- Closes the terminal box on the side of a servo motor, and is opened to connect the supply.
- Datum: centre of the box's rim face.
- Box: aluminium, 64 × 80 mm outside, rim 3.5 mm wide. Two M4 threads, 6 mm deep, in bosses level with the rim and 10.5 mm across, at (−25.5, 33.5) and (25.5, −33.5) mm.
- Gasket between them: foam 1.5 mm thick, with a 7 mm hole at each thread; it seals when held at 1 mm.
- Live studs at 176 V end 4 mm below the rim face.
- Any metal in it must be earthed through its fixing; the motor's outside is painted.
- Room: 10 mm above the rim. Nothing should stand proud to catch on the machine.
- Splashes and dust to IP54; housing at about 105 °C.
- 3,000 a year.

A metal lid withstands the heat and knocks of a machine tool, and 3,000 a year justify a die that casts it with its screw holes. A380 fills the thin wall.

It covers the rim at 64 × 80 mm and is 5.5 mm thick. The underside is hollowed to leave a 2.5 mm wall and a 3.5 mm rim that presses on the foam all round.

Foam alone would let the screws squeeze it without limit. A 7 mm stop, 1 mm high, therefore stands under each screw and seats on the box, so the gap is always right.

The screws sit in sinks 9.2 mm across and 3.7 mm deep. A pan head of 3.1 mm on a 0.5 mm serrated washer stays below the surface, and the washer's teeth bite through the paint to earth the lid. Bosses of 11 mm carry the sinks within the hollow. Sides and pockets are drafted for the die. So are the screw holes, which are 2.8 mm long and would drag on their pins if they were straight: a draft of 3° opens them from 4.5 mm at the stop to 4.8 mm at the sink.

CAD program (CadQuery, mm):

```python
"""Terminal lid. z = 0 is its underside, 1 mm above the box's rim face; z points away from the box."""

import cadquery as cq

DRAFT_SHORT = 3
FOAM_T = 1
CLEAR = {3: 3.4, 4: 4.5, 5: 5.5}
BOX_L = 64
BOX_H = 80
BOX_RIM = 3.5
LID_SCREW_IN, LID_BOSS_D = 6.5, 11
LID_SCREWS = [(s * (LID_SCREW_IN - BOX_L / 2), s * (BOX_H / 2 - LID_SCREW_IN)) for s in (1, -1)]
LID_T, LID_WALL, LID_R, LID_SINK_D, LID_SINK, LID_STOP_D = 5.5, 2.5, 2, 9.2, 3.7, 7


def cones(r1, r2, height, z):
    """A cone at each lid screw, r1 at z and r2 at z + height."""
    cone = cq.Solid.makeCone(r1, r2, height, cq.Vector(0, 0, z))
    return cq.Workplane("XY").pushPoints(LID_SCREWS).eachpoint(lambda loc: cone.moved(loc))


outline = cq.Sketch().rect(BOX_L, BOX_H).vertices().fillet(LID_R).reset()
recess = cq.Sketch().rect(BOX_L - 2 * BOX_RIM, BOX_H - 2 * BOX_RIM).vertices().fillet(2).reset()

lid = (
    cq.Workplane("XY")
    .placeSketch(outline)
    .extrude(LID_T, taper=2)
    .faces(">Z")
    .edges()
    .fillet(0.8)
)
lid = lid.cut(cq.Workplane("XY").placeSketch(recess).extrude(LID_T - LID_WALL, taper=2 * DRAFT_SHORT))
lid = lid.union(cones(LID_BOSS_D / 2, LID_BOSS_D / 2 + 0.3, LID_T - LID_WALL, 0))
lid = lid.edges().filter(lambda e: abs(e.Center().z - (LID_T - LID_WALL)) < 0.01).fillet(0.8)
lid = lid.union(cones(LID_STOP_D / 2 - 0.1, LID_STOP_D / 2, FOAM_T, -FOAM_T))  # stops that seat on the box
lid = lid.cut(cones(LID_SINK_D / 2 - 0.2, LID_SINK_D / 2, LID_SINK, LID_T - LID_SINK))
lid = lid.cut(cones(CLEAR[4] / 2, CLEAR[4] / 2 + 0.35, LID_T + FOAM_T, -FOAM_T))  # drafted screw hole, 4.8 across at the sink's floor

result = lid
```
